This folding drone arm carries a motor and a rotor; 30,000 a year. Datum: hinge axis, arm's underside; x to the rotor, y the way it folds.

- Hinge: 5.4 mm post, 7.2 mm thrust ring below. Above, a shoulder at z 9.3 presses a wave washer, 9.3 outside, 0.4 fitted.
- Detent tooth, z 5.2 to 9.6, tip 0.6 wide, at radius 5.3 when free, flanks 15° (clockwise side, seen from above) and 55° from the radius. It meets the root at 244° (open) and 116° (folded).
- Stop face, upper half only: (1.1, -5.9) to (2.4, -7.6).
- Motor: 8.5 x 20 can at x 71.75, face at z 1, shaft down; it needs air. The pod's top steadies its upper end and presses it onto its seat.
- Rotor shaft: 2 mm, at x 81.5, in two flanged bushes, 4 outside, 3 long, between z -0.6 and 24.3.
- Pod screws, 1.4 mm: (73.2, ±8.4).
- Four 0.8 mm leads; plugs 5.4 x 1.65 pass downward near x 65. A cover closes the underside, with a 1.4 mm screw at x 9.2.

Lift 0.78 N; crashes.

Lift bends the arm with only 0.78 x 81.5 = 64 N mm, so crashes and weight set the section: a channel 12 wide and 10 high with 1 mm walls, open below for the leads. It is moulded in ABS in one piece with the motor and shaft seats, so that one mould fixes the 9.75 mm between the gears' axes.

The motor sits in a sleeve with a bore of 8.75 mm. Six ribs narrow it to 8.46 mm and hold the can lightly, with air between them. That gap is only 0.125 mm at the foot and 0.23 mm at the mouth, and closed below, so moving air reaches the can only on the 11 mm that stand above the sleeve. Beside it a tube 23.6 mm tall takes a bush at each end, in seats 0.03 mm under size.

The root is round, with a radius of 6 mm, and has two notches for the tooth and a pocket 1.1 mm deep for the washer. A heel on one side meets the stop. The leads run on the other side, through two combs, and a 2.4 x 6.4 mm hole in the roof passes the plugs.

CAD program (build123d, mm):

```python
"""Front left arm, from the hinge axis and the arm's underside.

MOTOR_X, LEAD_X and POD_SCREW count from the rotor's axis; STOP_X, HEEL_Y and DETENT_ANGLE from the hinge, with x straight out from the body.
"""

import math
from functools import cache
from build123d import *

WALL = 1.25                                 # thickness of the lead combs
THIN = 1.0                                  # the arm's walls, roof and deck
SKIN = 1.1                                  # thickness of the wire cover
DRAFT = 0.7
SMALL = dict(pilot=1.1, clear=1.6, well=3.0, boss=3.3)      # 1.4 mm tapping screw
ARM_LENGTH, ARM_ANGLE = 81.5, 38            # pivot to rotor; open, from abeam
FOLD = 127.5                                # until the pod lies against the body's flank
ARM_Z = {"front": 24.5, "rear": 8.5}        # underside of each arm
DECK_Z = {"front": 24.5, "rear": 17.5}      # underside of each motor deck, the zero of all pod heights
STOP_X, HEEL_Y = -2.8, (-5.3, -7.4)         # the end of the wall that stops the open arm, and the face of the heel that meets it
JOURNAL = 5.4
JOURNAL_PLAY = 0.2
WAVE_WASHER = (6.7, 9.3)
WAVE_SINK = 1.1
DETENT_Z = 5.2
DETENT_DEPTH = 0.5
DETENT_ANGLE = 180 + FOLD / 2 - ARM_ANGLE
TOOTH_TIP = 0.3
TOOTH_FLANKS = (15, 55)
ARM_HALF, ARM_HEIGHT, ARM_BEVEL = 6, 10, 1.5
SLOT_HALF, SLOT_FROM, SLOT_TO = 2, 14, 60
HEEL_TO, BEVEL_RUN_OUT = 17, (2.2, 2.6)     # toward the root the bevel ends here, drawn outward by so much
COVER_SCREW = 9.2
COVER_SEAT = 1.5
BEAM_END = ARM_LENGTH - 19.3
LEAD_D, RAIL_Y = 0.8, 4.05                  # all four leads lie in the rail on the side to which the arm folds
COMBS_X, PAIR_Z = (19, 29), (2.3, 4.4)      # the light's pair and the motor's: the comb that takes its pull, and its height there
MOUTH_X = (7, -0.6)                         # the side walls end here beside the hub: far back where the leads bow, and at the heel
NICK_X, NICK = 32, (3, 0.5)                 # in the side walls' lower edge, to prise the wire cover out
MODULE = 0.3
PINION_TEETH = 9
GEAR_TEETH = 56
MOTOR_X = -MODULE * (PINION_TEETH + GEAR_TEETH) / 2
MOTOR_D = 8.5
SLEEVE_D, SLEEVE_BORE, SLEEVE_TOP, TUBE_D, TUBE_TOP = 10.8, 8.75, 10, 6, 23.6
SLEEVE_RIB, SLEEVE_GRIP, SLEEVE_PRESS = 1.2, 6.5, 0.04      # six ribs hold the can lightly; the pod's top steadies its other end
SHAFT_D = 2
BUSH_D = 4
BUSH_LENGTH = 2.5
LEAD_X, LEAD_HOLE = -16.6, (2.4, 6.4)       # passes the plugs of motor and light, 5.4 x 1.65 at most
POD_SCREW = (-8.3, 8.4)


def lean(height, angle=DRAFT):
    return abs(height) * math.tan(math.radians(angle))


def turned(points, angle):
    return [tuple(Vector(p).rotate(Axis.Z, angle))[:2] for p in points]


def oblong(x0, x1, y0, y1):
    return [(x0, y0), (x1, y0), (x1, y1), (x0, y1)]


def centred(x, y, width, length):
    return oblong(x - width / 2, x + width / 2, y - length / 2, y + length / 2)


def bevelled(x0, x1, half, near, far):
    """An oblong about the x axis with its corners cut off."""
    side = [(x0, half - near), (x0 + near, half), (x1 - far, half), (x1, half - far)]
    return side + [(x, -y) for x, y in side[::-1]]


def inset(points, distance):
    """The polygon with every side moved inward."""
    corners = [Vector(*p) for p in points]
    turn = math.copysign(1, sum(a.cross(b).Z for a, b in zip(corners, corners[1:] + corners[:1])))
    normals = [Vector(0, 0, turn).cross(b - a).normalized() for a, b in zip(corners, corners[1:] + corners[:1])]
    moved = [c + (m + n) * (distance / (1 + m.dot(n))) for c, m, n in zip(corners, normals[-1:] + normals, normals)]
    return [(v.X, v.Y) for v in moved]


def faceted(*rings, curve=None):
    """A solid through rings of points; the point at index curve is the pole of a parabola."""
    def sides(ring):
        pairs = list(zip(ring, ring[1:] + ring[:1]))
        return [Edge.make_bezier(*ring[k - 1:k + 2]) if k == curve else Edge.make_line(*p) for k, p in enumerate(pairs) if k + 1 != curve]

    faces = [Face(Wire(sides(rings[0]))), Face(Wire(sides(rings[-1])))]
    for near, far in zip(rings, rings[1:]):
        for e, f in zip(sides(near), sides(far)):
            a, b, c, d = e @ 0, e @ 1, f @ 1, f @ 0
            flat = e.geom_type == GeomType.LINE and abs((b - a).cross(d - a).normalized().dot(c - a)) < 1e-7
            faces.append(Face(Wire.make_polygon([a, b, c, d])) if flat else Face.make_surface_from_curves(e, f))
    return Solid(Shell(faces))


def level(points, z):
    return [(x, y, z) for x, y in points]


def block(points, z0, z1, draft=DRAFT):
    """A polygon at z0, drawn to z1 with draft: it narrows on the way, or widens if the draft is negative."""
    return faceted(level(points, z0), level(inset(points, lean(z1 - z0, draft)), z1))


def along_x(points, x0, x1):
    return faceted(*[[(x, y, z) for y, z in points] for x in (x0, x1)])


def along_y(points, y0, y1):
    return faceted(*[[(x, y, z) for x, z in points] for y in (y0, y1)])


def tapered(face, z0, z1, draft=DRAFT):
    """A sketch at z0, drawn to z1 with draft."""
    face = face.faces()[0]
    solid = Solid.extrude_taper(face if face.normal_at().Z > 0 else -face, (0, 0, abs(z1 - z0)), draft)
    return (solid if solid.center().Z * (z1 - z0) > 0 else solid.mirror(Plane.XY)).moved(Pos(0, 0, z0))


def peg(x, y, d, z0, z1, draft=DRAFT):
    """A round post or core pin from its root at z0 to its tip at z1, where it is d across."""
    plane = Plane((x, y, z0), x_dir=(1, 0, 0), z_dir=(0, 0, z1 - z0))
    if not draft:
        return Solid.make_cylinder(d / 2, abs(z1 - z0), plane)
    return Solid.make_cone(d / 2 + lean(z1 - z0, draft), d / 2, abs(z1 - z0), plane)


def rod(x, y, d, z0, z1):
    return peg(x, y, d, z0, z1, 0)


def lead_in(x, y, d, z, way, size=0.3):
    """The chamfer at the mouth of a bore that starts at z and runs along way."""
    return Solid.make_cone(d / 2 + size, d / 2 - size, 2 * size, Plane((x, y, z), x_dir=(1, 0, 0), z_dir=(0, 0, way)))


def cut(*solids):
    add(list(solids), mode=Mode.SUBTRACT)


def deck_level(end):
    return DECK_Z[end] - ARM_Z[end]


def tooth_outline(tip, out):
    """A lopsided V on +x with a flat tip that points at the pivot, from radius tip to radius out; the steep flank comes first."""
    steep, flat = [TOOTH_TIP + lean(out - tip, angle) for angle in TOOTH_FLANKS]
    return [(out, -steep), (tip, -TOOTH_TIP), (tip, TOOTH_TIP), (out, flat)]


def arm_heel():
    """Carries the arm's flank on to the shoulder's wall."""
    face = turned([(STOP_X, y) for y in HEEL_Y], ARM_ANGLE)
    return block([*face, (HEEL_TO, 0.1 - ARM_HALF), (HEEL_TO, 0.5 - ARM_HALF), (face[0][0], 0.5 - ARM_HALF)], 0, ARM_HEIGHT)


def arm_room(end):
    """The channel under the arm, with the gap round the hub through which the leads leave; above them the walls thicken toward the root."""
    inner, roof, bevel = ARM_HALF - THIN, ARM_HEIGHT - THIN, ARM_BEVEL - 0.5
    end_x = ARM_LENGTH + MOTOR_X - (SLEEVE_D / 2 + 0.15 if end == "front" else -2)
    side = [(inner + lean(1), -1), (inner - lean(roof - bevel), roof - bevel), (inner - lean(roof) - bevel, roof)]
    (open_x, heel_x), flank = MOUTH_X, inner + lean(1)
    mouth = [(-9, ARM_HALF + 1), (open_x, ARM_HALF + 1), (open_x, 0), (5.5, 0), (5.5, -flank), (heel_x, -flank), (heel_x, -ARM_HALF - 1), (-9, -ARM_HALF - 1)]
    channel = along_x(side + [(-y, z) for y, z in side[::-1]], 4.6, end_x)
    gussets = [block([(4, s * 3.4), (4, s * ARM_HALF), (COMBS_X[0] - 1, s * ARM_HALF), (COMBS_X[0] - 1, s * (inner + 0.2))], DETENT_Z - 0.4, ARM_HEIGHT, -DRAFT) for s in (1, -1)]
    return (channel & block(oblong(4.6, end_x, -9, 9), -1, ARM_HEIGHT)) - gussets + block(mouth, -1, DETENT_Z - 0.4)


def under_deck(end):
    """The step under the arm's end, where the pod's base passes, and the room for the gears."""
    motor = ARM_LENGTH + MOTOR_X
    step = block(oblong(BEAM_END, motor + 1, -ARM_HALF - 0.3, ARM_HALF + 0.3), -1, THIN, 0)
    return step + block(oblong(motor, ARM_LENGTH + 20, -25, 25), -1, deck_level(end)) if end == "rear" else step


def arm_slot():
    outline = bevelled(SLOT_FROM, SLOT_TO, SLOT_HALF + 0.15, 1.2, 1.2)
    return block(outline, ARM_HEIGHT + 1, -1)


def arm_nicks():
    return block(centred(NICK_X, 0, NICK[0], 2 * ARM_HALF + 1), -1, NICK[1], 10)


def lead_comb(x):
    """A wall across the rail, with a slit for the four leads; one pair's sleeve stops against it."""
    root, tip = ARM_HEIGHT - THIN + 0.1, SKIN + 0.2
    section = [(x - lean(root - tip), root), (x + WALL + lean(root - tip), root), (x + WALL, tip), (x, tip)]
    return along_y(section, SLOT_HALF + 0.6, ARM_HALF - 0.8) - block(centred(x, RAIL_Y, 4, LEAD_D + 0.1), 1, PAIR_Z[1] + LEAD_D)


def motor_seat():
    """The room in the sleeve, about the motor's axis: a bore with six ribs that rise from a long lead-in."""
    grip, top = MOTOR_D - SLEEVE_PRESS, THIN + SLEEVE_GRIP
    with BuildPart() as seat:
        add(peg(0, 0, SLEEVE_BORE, SLEEVE_TOP + 1, THIN, 0.55))
        cut(*[block(centred(0, 0, SLEEVE_RIB + 0.2, SLEEVE_D), 0, SLEEVE_TOP - 0.5).rotate(Axis.Z, 60 * k) for k in range(3)])
        add([rod(0, 0, grip, THIN, top), Solid.make_cone(grip / 2, SLEEVE_BORE / 2 + 0.15, SLEEVE_TOP + 0.5 - top, Plane.XY.offset(top))])
    return seat.part


def tube_bores():
    """The bush seats and the relief between them, from the deck's underside: the lower half, then the upper."""
    middle = TUBE_TOP / 2
    return [rod(0, 0, BUSH_D - 0.03, mouth, mouth + way * (BUSH_LENGTH + 0.2)) + peg(0, 0, SHAFT_D + 0.9, mouth + way, middle) + lead_in(0, 0, BUSH_D, mouth, way, 0.2)
            for mouth, way in ((0, 1), (TUBE_TOP, -1))]


@cache
def make_arm(end, hand):
    """Hand 1 folds anticlockwise seen from above, and -1 is its mirror image."""
    deck, motor = deck_level(end), ARM_LENGTH + MOTOR_X
    at_deck = Pos(ARM_LENGTH, 0, deck)
    with BuildSketch() as plan:
        Circle(ARM_HALF)
        Rectangle(motor + 0.4, 2 * ARM_HALF, align=(Align.MIN, Align.CENTER))
    with BuildPart() as frame:
        x, y = POD_SCREW
        add(block([(MOTOR_X, -y - 1.2), (x + 1.6, -y - 1.2), (x + 2.4, -5.5), (0, -3.2), (0, 3.2), (x + 2.4, 5.5), (x + 1.6, y + 1.2), (MOTOR_X, y + 1.2)], 0, THIN))
        add([peg(x, s * y, SMALL["boss"] + 0.5, 0, THIN) for s in (1, -1)])
        add([peg(MOTOR_X, 0, SLEEVE_D, 0, SLEEVE_TOP), peg(0, 0, TUBE_D, 0, TUBE_TOP)])
        add(block(oblong(MOTOR_X, 0, -0.65, 0.65), 0, SLEEVE_TOP))
        cut(*[rod(x, s * y, SMALL["clear"], -1, 2) for s in (1, -1)], *tube_bores())
    with BuildPart() as arm:
        add([tapered(plan.sketch, 0, ARM_HEIGHT), arm_heel()])
        for s in (1, -1):
            bevel = [(ARM_HALF - ARM_BEVEL - 0.5, ARM_HEIGHT + 0.5), (ARM_HALF + 0.5, ARM_HEIGHT + 0.5), (ARM_HALF + 0.5, ARM_HEIGHT - ARM_BEVEL - 0.5)]
            cut(faceted(*[[(x, s * (y + out), z) for y, z in bevel] for x, out in (BEVEL_RUN_OUT, (HEEL_TO, 0), (BEAM_END, 0))]))
        cut(arm_room(end))
        add(peg(0, 0, JOURNAL + JOURNAL_PLAY + 2 * THIN, DETENT_Z, 0))
        add(block(bevelled(SLOT_FROM - THIN, SLOT_TO + THIN, SLOT_HALF + 0.15 + THIN, 1.8, 1.8), ARM_HEIGHT - 0.5, SKIN))
        add(peg(COVER_SCREW, 0, SMALL["boss"], ARM_HEIGHT - 0.5, COVER_SEAT + THIN))
        cut(arm_slot(), peg(COVER_SCREW, 0, SMALL["pilot"], 2, 7))
        cut(*[peg(0, 0, JOURNAL + JOURNAL_PLAY, z, ARM_HEIGHT / 2) for z in (-0.1, ARM_HEIGHT + 0.1)], lead_in(0, 0, JOURNAL + JOURNAL_PLAY, 0, 1), lead_in(0, 0, JOURNAL + JOURNAL_PLAY, ARM_HEIGHT - WAVE_SINK, -1))
        cut(rod(0, 0, WAVE_WASHER[1] + 0.2, ARM_HEIGHT - WAVE_SINK, ARM_HEIGHT))
        for angle in (DETENT_ANGLE + ARM_ANGLE, DETENT_ANGLE + ARM_ANGLE - FOLD):
            cut(block(turned(tooth_outline(ARM_HALF - DETENT_DEPTH, ARM_HALF + 1), angle), DETENT_Z - 0.6, ARM_HEIGHT + 0.1, -DRAFT))
        cut(under_deck(end), arm_nicks())
        add(frame.part.moved(at_deck))
        cut(motor_seat().moved(Pos(motor, 0, deck)), peg(motor, 0, 4.6, deck + 2, deck - 0.5, 2))
        add([lead_comb(x) for x in COMBS_X])
        cut(block(centred(ARM_LENGTH + LEAD_X, 0, *LEAD_HOLE), ARM_HEIGHT - THIN - 0.5, ARM_HEIGHT + 0.5, -2))
        if hand < 0:
            mirror(about=Plane.XZ, mode=Mode.REPLACE)
    return arm.part


result = make_arm('front', 1)
```
